A sealed lithium cell needs a safety vent in its lid. It stays gas-tight for the cell's life, and opens once if the cell fails and makes gas. Opening pressure must lie between 0.3 and 1 MPa, and no loose piece may fly off or block the way out.

The lid is aluminium 3003, 2 mm thick. At its centre is a through slot of 28 x 12.5 mm with full round ends. On the lid's underside a recess surrounds the slot on the same centre: 33.04 x 17.54 mm, also round-ended, and 0.3 mm deep. Your part sits in that recess, flush with the underside, and the joint round its edge has to be hermetic. Gas pushes from below, with up to 316 N over the slot at 1 MPa. Electrolyte wets the lower face. Above is only a thin film that blows away.

Plan for 1,000,000 a year.

The vent has to seal for years and then tear within a set pressure range, so I use a plain metal foil with a weakened line. Aluminium 1050-H14 is soft enough to coin thin and can be laser welded to the lid.

The foil is 33 x 17.5 mm and 0.3 mm thick, which fills the recess with 0.04 mm of play for the weld. It overlaps the slot by 2.5 mm all round. Gas presses this rim against the lid, so pressure doesn't peel the weld.

The score is 0.2 mm deep and leaves 0.1 mm of metal. I estimate that it tears at 0.6 to 0.7 MPa, still to be tested. It is a double Y: a 15.5 mm line along the middle, with two 6.25 mm arms at each end that reach the slot's edge. This makes four petals. Their roots at the slot's edge aren't scored, so they fold out and stay attached.

The foil is blanked, and the whole score is coined in one stroke so that its depth is even.

The part in build123d (millimetres):

```python
"""Burst foil, drawn upside down: the scored face, on top here, faces down into the cell."""

from build123d import *

VENT_L, VENT_W = 28, 12.5
FOIL, FOIL_L, FOIL_W = 0.3, VENT_L + 5, VENT_W + 5  # flush in a coined recess
SCORE_L, SCORE_W, SCORE_H = VENT_L - VENT_W, 0.6, 0.2  # an unbroken double Y that tears at about 6 bar

with BuildPart() as foil:
    with BuildSketch():
        SlotOverall(FOIL_L, FOIL_W, rotation=90)
    extrude(amount=FOIL)
    with BuildSketch(Plane.XY.offset(FOIL)):  # four petals, hinged at the vent's rim
        Rectangle(SCORE_W, SCORE_L)
        with Locations((0, SCORE_L / 2)), PolarLocations(0, 2, 45, 180):
            Rectangle(VENT_W / 2, SCORE_W, align=(Align.MIN, Align.CENTER))
        mirror(about=Plane.XZ)
    extrude(amount=-SCORE_H, mode=Mode.SUBTRACT)

result = foil.part
```
